A hand-lever pump needs a tank for 1 litre of soft grease with its level visible, at -10 to 80 °C; 2,000 a year. It stands in a tray 103 x 72 mm and 10 deep: from the centre of the tray's floor, four 4.2 mm tapping screws enter 11.5 mm from below on 93 x 62 mm, and a 0.2 litre pump is lowered inside until its foot, 70 x 44 mm with 12 mm corners, centred 5 mm forward, passes through the tank's floor, sealed by an O-ring centred 3.9 mm up, 1 mm proud. The left wall holds an outlet 147 mm up and 20 mm back, with a 17 mm hexagon outside, an M14 shank sealed in its hole by an 11.5 x 1.5 mm O-ring, and a 28 mm washer inside; the 110 x 80 mm lid has 16 mm barbs at front and back, tips 76.4 mm apart and 2.5 mm below the rim.

The level has to show, so the tank is injection moulded in unfilled, translucent PA6. Walls are 2.5 mm thick with 0.5° of draft. The main room averages 103.6 x 73.6 x 161 mm, or 1.23 litres, which leaves over 1 beside the pump even without the narrower part in the tray.

Round the pump's foot a collar reaches 10 mm above the underside. The O-ring seals against its upright face, so a slight lift of the floor doesn't ease the squeeze. The collar's top 2.5 mm flares at 25° to lead the ring in.

At the outlet the wall is 4 mm thick. A pocket 1.5 mm deep keeps the hexagon from turning, and 2.5 mm remains to be clamped. The thick strip runs down to the narrower part, since a separate pad would trap the core. The barbs' slots, 3 mm high and 0.9 deep, are milled afterwards, because moulded ones would lock on the core too.

The screws' bosses rise 2.7 mm into the main room, and there three round ones would stand only 0.16 mm from the side walls. The core's steel can't be that thin, so all four bosses run solid into the walls beside them, up to their tops, 15.5 mm above the underside. This makes the shoulder 5.2 mm thick in its corners, where a slight sink mark harms no seal.

The model, in FreeCAD:

```python
"""Reservoir.

The centre of the tray's floor is at x = 0, y = -40, z = 51; the front faces -y.
"""

import FreeCAD as App
import Part
from FreeCAD import Vector
from math import cos, radians, sin, tan

DRAFT = 0.5
LEAN = tan(radians(DRAFT))
BASE_H = 61
FLOOR_Z = 51
PIVOT_Y = -64.5
TANK_W, TANK_D, TANK_R, TANK_Y, TANK_TOP, WALL = 110, 80, 3, -40, 225, 2.5
SUMP_W, SUMP_D, SUMP_R, SHOULDER_Z = 102, 71, 4, BASE_H + 0.3  # the part inside the tray
TANK_SCREWS = [(x, TANK_Y + y) for x in (-46.5, 46.5) for y in (-31, 31)]
COLLAR_H, COLLAR_T, COLLAR_PLAY, COLLAR_LEAD = 10, 3, 0.1, 2.5  # stands on the reservoir's floor, round the pump's foot
BARB_L = 16
CATCH_Z, CATCH_H, CATCH_DEPTH, CATCH_D = TANK_TOP - 5, 3, 0.9, 25  # a slot for each barb, left by a disc cutter
OUTLET_Y, OUTLET_Z, OUTLET_HOLE = -20, 198, 14.1
OUTLET_WALL, OUTLET_SEAT, OUTLET_SUNK = 4, 30, 1.5  # the wall is thicker here, and a pocket in it holds the outlet's hexagon
OUTLET_LEAD, OUTLET_LEAD_ANGLE, OUTLET_LEAD_R = 1.2, 20, 0.2  # ISO 3601-2 lead-in, whose mouth is wider than the O-ring
HEEL_Y = 19.5
AXIS_Y = PIVOT_Y + HEEL_Y
FOOT_W = 70
FOOT_D = 44
FOOT_R = 12
BULKHEAD_HEX = 17
SIDE_X = -TANK_W / 2 + (TANK_TOP - OUTLET_Z) * LEAN
OUTLET = App.Placement(
    Vector(SIDE_X + OUTLET_SUNK, OUTLET_Y, OUTLET_Z),
    App.Rotation(Vector(0, 1, 0), -90) * App.Rotation(Vector(0, 0, 1), 30),
)


def rounded_rectangle(width, depth, radius, at):
    """A level wire round the point at."""
    x, y = width / 2 - radius, depth / 2 - radius
    arcs = [
        Part.makeCircle(radius, at + Vector(cx, cy, 0), Vector(0, 0, 1), start, start + 90)
        for cx, cy, start in ((x, y, 0), (-x, y, 90), (-x, -y, 180), (x, -y, 270))
    ]
    edges = []
    for arc, following in zip(arcs, arcs[1:] + arcs[:1]):
        edges += [arc, Part.makeLine(arc.Vertexes[-1].Point, following.Vertexes[0].Point)]
    return Part.Wire(edges)


def drafted(width, depth, radius, at, height, angle=DRAFT, edge=0):
    """A moulded block or pocket that narrows away from the middle of its first face; edge rounds its far end."""
    inset = abs(height) * tan(radians(angle))
    far = at + Vector(0, 0, height)
    block = Part.makeLoft(
        [
            rounded_rectangle(width, depth, radius, at),
            rounded_rectangle(width - 2 * inset, depth - 2 * inset, radius - inset, far),
        ],
        True,
        True,
    )
    if edge:
        block = block.makeFillet(edge, [e for e in block.Edges if abs(e.CenterOfMass.z - far.z) < 1e-4])
    return block


def round_foot(gap, z, height, angle):
    """A moulded block or pocket that starts at z, so far outside the pump's foot."""
    return drafted(FOOT_W + 2 * gap, FOOT_D + 2 * gap, FOOT_R + gap, Vector(0, AXIS_Y, z), height, angle)


def tank_room():
    """The inside of the reservoir, less the bosses that take its screws, the collar and the thick strip of wall that carries the outlet."""
    face, front, low = SIDE_X + OUTLET_WALL, OUTLET_Y - OUTLET_SEAT / 2, OUTLET_Z - OUTLET_SEAT / 2
    room = drafted(TANK_W - 2 * WALL, TANK_D - 2 * WALL, TANK_R - 1.2, Vector(0, TANK_Y, TANK_TOP), SHOULDER_Z + WALL - TANK_TOP)
    corners = [(SIDE_X, 0), (SIDE_X, front - 5 * OUTLET_WALL), (face, front), (face, 0), (SIDE_X, 0)]
    strip = Part.Face(Part.makePolygon([Vector(x, y, low) for x, y in corners]))
    room = room.cut(strip.extrude(Vector(0, 0, OUTLET_SEAT)))  # the washer's seat has no draft
    room = room.cut(strip.extrude(Vector(LEAN, -LEAN, -1) * (low - FLOOR_Z)))
    sump = drafted(SUMP_W - 2 * WALL, SUMP_D - 2 * WALL, 1.5, Vector(0, TANK_Y, SHOULDER_Z + WALL), FLOOR_Z - SHOULDER_Z, edge=1)
    room = room.fuse(sump).removeSplitter()
    room = room.cut(round_foot(COLLAR_T, FLOOR_Z, COLLAR_H, 1))
    for x, y in TANK_SCREWS:
        # each boss is the rounded corner of a block that runs into the walls; a gap there would leave a fin of steel in the core
        across, along = (10 if x > 0 else -10), (10 if y > TANK_Y else -10)
        room = room.cut(drafted(29.2, 29.2, 4.6, Vector(x + across, y + along, FLOOR_Z), 15.5, 0.74))
    return room


def rounded_corner(before, corner, after, radius):
    """The start, middle and end of the arc that rounds a corner."""
    u, v = (before - corner).normalize(), (after - corner).normalize()
    half = u.getAngle(v) / 2
    reach = radius / tan(half)
    middle = corner + (u + v).normalize() * (radius / sin(half) - radius)
    return corner + u * reach, middle, corner + v * reach


def outlet_core(length):
    """The outlet's hole with its lead-in, and the pocket for its hexagon, drawn out to a length."""
    r, depth = OUTLET_HOLE / 2, OUTLET_WALL - OUTLET_SUNK
    lead = [Vector(r, 0, -OUTLET_LEAD), Vector(r + OUTLET_LEAD * tan(radians(OUTLET_LEAD_ANGLE)), 0, 0)]

    hex_r = (BULKHEAD_HEX / 2 + 0.1) / cos(radians(30))
    corners = [Vector(hex_r * cos(radians(a)), hex_r * sin(radians(a)), 0) for a in range(0, 360, 60)]
    hexagon = Part.Face(Part.makePolygon(corners + corners[:1])).extrude(Vector(0, 0, length))

    bottom, rim = Vector(r, 0, -depth), Vector(BULKHEAD_HEX / 2, 0, 0)
    inner = rounded_corner(bottom, lead[0], lead[1], OUTLET_LEAD_R)
    outer = rounded_corner(lead[0], lead[1], rim, OUTLET_LEAD_R)
    outline = Part.makePolygon([
        outer[2],
        rim,
        Vector(BULKHEAD_HEX / 2, 0, length),
        Vector(0, 0, length),
        Vector(0, 0, -depth),
        bottom,
        inner[0],
    ])
    profile = Part.Wire(outline.Edges + [
        Part.Arc(*inner).toShape(),
        Part.makeLine(inner[2], outer[0]),
        Part.Arc(*outer).toShape(),
    ])
    hole = Part.Face(profile).revolve(Vector(0, 0, 0), Vector(0, 0, 1), 360)

    core = hexagon.fuse(hole).removeSplitter()
    return core.transformed(OUTLET.toMatrix())


def reservoir_moulding():
    tank = drafted(TANK_W, TANK_D, TANK_R, Vector(0, TANK_Y, TANK_TOP), SHOULDER_Z - TANK_TOP)
    sump = drafted(SUMP_W, SUMP_D, SUMP_R, Vector(0, TANK_Y, SHOULDER_Z), FLOOR_Z - SHOULDER_Z, edge=1.5)
    tank = tank.fuse(sump).removeSplitter()
    tank = tank.cut(tank_room())
    for x, y in TANK_SCREWS:
        tank = tank.cut(Part.makeCone(3.5 / 2, 3.2 / 2, 13, Vector(x, y, FLOOR_Z)))
    tank = tank.cut(round_foot(COLLAR_PLAY, FLOOR_Z, COLLAR_H, -DRAFT))
    tank = tank.cut(round_foot(COLLAR_PLAY, FLOOR_Z + COLLAR_H - COLLAR_LEAD, COLLAR_LEAD, -25))  # lead-in for the O-ring
    return tank.cut(outlet_core(OUTLET_WALL))


catch = rounded_rectangle(BARB_L + CATCH_D, TANK_D - 2 * (WALL - CATCH_DEPTH), CATCH_D / 2, Vector(0, TANK_Y, CATCH_Z))
tank = reservoir_moulding().cut(Part.Face(catch).extrude(Vector(0, 0, CATCH_H)))

result = tank.removeSplitter()
Part.show(result)
```
